The gearbox of a toy car is open at the top. This part closes it and holds the shafts down. Datum: midplane (port positive), bow, ground; mm.

- Motor can: 24.4 diameter, axis y = 78.5, z = 20, x from -0.8 to 11.5. Its pilot, 6.4 diameter, runs on to x = -2.1 and is seated at x = -1.6. Its terminal block stands out behind to y = 92.2, x from 8.7 to 11.5, z from 16.5 to 23.5.
- Gearbox walls under the plate, 0.9 thick, tops at z = 32.4: front y = 65.3; port x = 12.5, back to y = 103.
- Two 2 mm gear pins: y = 93.05 and 107.6, z = 20, seated at x = -1.6 and -11.
- Rear axle: 2.5 mm, running, at y = 124.6, z = 14, seated at x = -11 and 10.
- Lower half-seats end 0.6 above each axis.
- Gear tips reach z = 31.9.
- Bosses for 2 mm screws, 4.2 diameter: (-6.2, 71.3) and (4.4, 94.5), tops at z = 32.4; (3.5, 120.5), top at 19.5.
- Ceiling z = 34.5 (screw heads may pass it), but 33.9 at (0, 79). Behind y = 122 stay within x = ±12.4.
- The axle can push up with 27 N at either seat.
- Gears must be visible. A child fits it. 100,000 a year, straight tool.

The axle's upward push makes this more than a lid. It carries the car's weight, so each axle seat gets its own cap: an upright wall 1 mm thick and 7 mm long. The cap starts 0.65 mm above the axis, where the axle is 2.1 mm wide, so at 27 N the axle bears on it with 27/(2.1 x 1) = 13 MPa. A cross rib ties the two caps to the rear screw, which sits deep beside the axle to hold them down.

I mould it in transparent ABS, so the gears can be watched. The 1.1 mm plate has its underside at z = 32.4, about 0.5 mm over the gear tips, and its top at 33.5, under the ceiling. It narrows at y = 119 to fit the space at the rear.

Thin walls below the plate close the seats of the gear pins, and two arched ribs hold the motor down. Collars slip over the screw bosses with 0.15 mm play. They line up the half-seats before the child drives a screw. The screwed joint still needs a load test.

CAD program (CadQuery, mm):

```python
"""Gear cover."""

from math import radians, sqrt, tan
import cadquery as cq

wall = 1.1
draft = 0.6
round_draft = 0.8
catch_gap = 0.05  # between the cover's walls and the lower half-seats
lead_in = 0.3
rib, web = 0.9, 1
wheel_d = 28
axle_z = wheel_d / 2
shaft_d = 2
axle_d = 2.5
running_play = 0.15
motor_y, motor_z = 78.5, 20
motor_d = 24.4
motor_pilot_d = 6.4
block_width = 7
module = 0.5
centre_play = 0.05
pinion_teeth, cluster_teeth, idler_teeth, axle_teeth = 12, (46, 12), 46, 26


def centres(teeth_a, teeth_b):
    return module * (teeth_a + teeth_b) / 2 + centre_play


cluster_at = (centres(pinion_teeth, cluster_teeth[0]), 0)
idler_at = (cluster_at[0] + centres(cluster_teeth[1], idler_teeth), 0)
axle_at = (idler_at[0] + sqrt(centres(idler_teeth, axle_teeth) ** 2 - (motor_z - axle_z) ** 2), axle_z - motor_z)
rear_y = motor_y + axle_at[0]
bearing_wall, bearing_xs, bearing_end_y = 1, (-1.6, -11), 111
port_wall_x = 12.5
front_wall_y = 65.3
cradles = [(2, 6, 12.2), (9.6, block_width / 2 + 0.15, 14)]
axle_seat_xs, cap_length = (bearing_xs[1], 10), 7  # the rear axle runs in two seats of the gearbox
cover_z, cover_step_y = 32.4, 119
cover_end_y = rear_y + cap_length / 2 + 0.5
cover_screws = [(-6.2, 71.3, cover_z), (4.4, 94.5, cover_z), (3.5, 120.5, 19.5)]  # x, y and the top of the boss
screw_clear = 2.2
screw_boss_d = 4.2
screw_well_d = 4.4
seat_split = 0.6  # how far above its shaft a bearing is split


def slope(angle):
    return tan(radians(angle))


def drafted_rib(x, y, size, tip_z, root_z):
    """A flat rib that thins toward its tip. size is its (x, y) extent at the tip."""
    grow = 2 * abs(root_z - tip_z) * slope(draft)
    return (
        cq.Workplane("XY", origin=(x, y, tip_z))
        .rect(*size)
        .workplane(offset=root_z - tip_z)
        .rect(size[0] + grow, size[1] + grow)
        .loft()
    )


def lengthwise(x, front, rear, thickness, tip_z, root_z):
    """A wall that runs fore and aft."""
    return drafted_rib(x, (front + rear) / 2, (thickness, rear - front), tip_z, root_z)


def crosswise(y, start, end, thickness, tip_z, root_z):
    """A wall that runs across the car."""
    return drafted_rib((start + end) / 2, y, (abs(end - start), thickness), tip_z, root_z)


def turned(profile, at=(0, 0)):
    """A round feature about a vertical axis, from (diameter, z) pairs."""
    points = [(0, profile[0][1]), *[(d / 2, z) for d, z in profile], (0, profile[-1][1])]
    return (
        cq.Workplane("XZ")
        .polyline(points)
        .close()
        .revolve(360, (0, 0, 0), (0, 1, 0))
        .translate((*at, 0))
    )


def opened(d, length):
    """A diameter after a length of draft."""
    return d + 2 * length * slope(round_draft)


def gear_seats():
    """Place and diameter of the seats for the motor's pilot, the two gear shafts and the rear axle."""
    shafts = [(x, motor_y + at[0], motor_z, shaft_d) for x in bearing_xs for at in (cluster_at, idler_at)]
    axle = [(x, rear_y, axle_z, axle_d + running_play) for x in axle_seat_xs]
    return [(bearing_xs[0], motor_y, motor_z, motor_pilot_d + running_play), *shafts, *axle]


def can_seat():
    """The motor's can, where the cradle and the cover bear on it."""
    return cq.Workplane("YZ", origin=(0, motor_y, motor_z)).circle(motor_d / 2).extrude(port_wall_x)


split_z, cap_z, root_z = motor_z + seat_split + catch_gap, axle_z + seat_split + catch_gap, cover_z + wall / 2
(inner, outer), front = bearing_xs, front_wall_y - rib / 2

# Two saddles hold the motor down, and two walls close the seats of its pilot and of the gear shafts
saddles = [lengthwise(x, motor_y - 9, motor_y + reach, rib, motor_z + gap, root_z) for x, gap, reach in cradles]
cover = (
    saddles[0]
    .union(saddles[1])
    .cut(can_seat())
    .union(lengthwise(inner, motor_y - 5, bearing_end_y, bearing_wall, split_z, root_z))
    .union(lengthwise(outer, motor_y + cluster_at[0] - cap_length / 2, rear_y, bearing_wall, split_z, root_z))
)

# Two caps close the rear axle's seats and carry the car; a beam ties them to the rear screw
for x in axle_seat_xs:
    cover = cover.union(drafted_rib(x, rear_y, (bearing_wall, cap_length), cap_z, root_z))
cover = cover.union(crosswise(rear_y - 1, *axle_seat_xs, web, motor_z + 4, root_z))
for x, y, z, d in gear_seats():
    cover = cover.cut(cq.Workplane("YZ", origin=(x, y, z)).circle(d / 2).extrude(1, both=True))

# The plate narrows at the rear, where there is less room
wide, narrow = [
    cq.Workplane("XY", origin=(outer - rib, front, cover_z))
    .box(right - outer + rib, rear - front, wall, centered=False)
    .edges("|Z")
    .fillet(0.5)
    for right, rear in ((port_wall_x + rib / 2, cover_step_y), (axle_seat_xs[1] + rib, cover_end_y))
]
cover = cover.union(wide.union(narrow))

# Collars locate it on the screw bosses; the rear screw sits deep, beside the axle
for x, y, z in cover_screws:
    mouth_z, d = z - 1.5, screw_boss_d + running_play
    collar = turned([(d + 2 * rib, mouth_z), (opened(d + 2 * rib, cover_z - mouth_z), cover_z)], (x, y))
    hole = [(d + 2 * lead_in, mouth_z), (d, mouth_z + lead_in), (d, z), (screw_clear, z), (screw_clear, z + wall)]
    well = [(screw_well_d, z + wall), (opened(screw_well_d, cover_z - z), cover_z + wall)] if z < cover_z else []
    cover = cover.union(collar).cut(turned(hole + well, (x, y)))

result = cover
```
